Body of a foam nozzle at the tip of a cleaning drone's lance.

- Datum: the shoulder of the water jet's hexagon, z along the flow.
- Jet: M16 × 1.5 outside thread from z 3 to 14. From its end comes a 1.3 mm stream, 10 L/min of water with detergent at 100 bar.
- The stream must draw in air and then pass a knitted mesh, 28 across and 12 long.
- Behind the mesh follows a spreader tip: 27.8 across, 58 long, with an O-ring (25 × 1.5) 5 mm from its outer end. A 28 × 1.2 bore circlip holds it, and both come out for cleaning.
- Loads: 24 N of recoil along the axis. If the drone nudges a wall nose-on, this end touches first, with 0.4 J.
- It sits far ahead of the rotors, so weight matters.
- Sun, alkaline cleaners, 80 a year.

Polypropylene resists the cleaners and is lighter than water. At 80 a year I turn it from light-stabilised rod and save a mould.

The inside follows the flow. The thread runs to z 17, past the jet's end. Then comes a 14.5 mm throat, where four 5 mm holes at z 25 let the stream pull in air. At z 60 the bore steps to 28 mm, and that step is the mesh's seat. Mesh and tip fill the bore to z 130, where the circlip's groove is cut.

The tip's O-ring has to pass two edges, the mouth and the groove. Both get an 18° lead-in, 0.4 mm high, so the ring isn't cut when the tip is put back.

The outside is 34 mm over the wide bore, which leaves 3 mm of wall and 2.3 behind the groove. Toward the jet it tapers to 23 mm to save weight, with at least 2.5 mm round the thread. The wall nudge is to be tested.

CAD program (FreeCAD, mm):

```python
"""Foam barrel. The jet draws air in through the side holes, and the mesh beats the mixture to foam."""

import FreeCAD as App
import Part
from FreeCAD import Vector

RAMP_H, RAMP_L = 0.4, 1.2  # lead-in of 18 degrees for an O-ring, ISO 3601-2
JET_L = 14
JET_THREAD = 16
FOAM_L, FOAM_D, FOAM_NECK_D, FOAM_TAPER_L, FOAM_BORE, FOAM_STEP, FOAM_THROAT = 135, 34, 23, 50, 28, 60, 14.5
AIR_HOLE_D = 5
AIR_HOLE_Z = 25
CLIP_Z, CLIP_GROOVE_D, CLIP_GROOVE_W = 130, 29.4, 1.3  # DIN 472, 28 x 1.2


def turned(profile):
    """Revolves a closed outline of (diameter, place along the axis)."""
    points = [Vector(d / 2, 0, at) for d, at in profile]
    outline = Part.makePolygon(points + points[:1])
    return Part.Face(outline).revolve(Vector(0, 0, 0), Vector(0, 0, 1), 360)


FOAM_OUTLINE = [(FOAM_NECK_D - 2, 0), (FOAM_NECK_D, 1), (FOAM_D, FOAM_TAPER_L), (FOAM_D, FOAM_L - 3), (FOAM_D - 2.5, FOAM_L)]
MOUTH_RAMP, CLIP_RAMP = ([(FOAM_BORE + 2 * RAMP_H, z), (FOAM_BORE, z - RAMP_L)] for z in (FOAM_L, CLIP_Z))  # the tip's O-ring passes the mouth, then the circlip's groove
CLIP_GROOVE = [(FOAM_BORE, CLIP_Z + CLIP_GROOVE_W), (CLIP_GROOVE_D, CLIP_Z + CLIP_GROOVE_W), (CLIP_GROOVE_D, CLIP_Z)]

barrel = turned([(JET_THREAD, 0), *FOAM_OUTLINE, *MOUTH_RAMP, *CLIP_GROOVE, *CLIP_RAMP, (FOAM_BORE, FOAM_STEP), (FOAM_THROAT, FOAM_STEP),
                 (FOAM_THROAT, JET_L + 3), (JET_THREAD, JET_L + 3)])
for way in (Vector(1, 0, 0), Vector(0, 1, 0), Vector(-1, 0, 0), Vector(0, -1, 0)):
    barrel = barrel.cut(Part.makeCylinder(AIR_HOLE_D / 2, FOAM_D, Vector(0, 0, AIR_HOLE_Z), way))

result = barrel
Part.show(result)
```
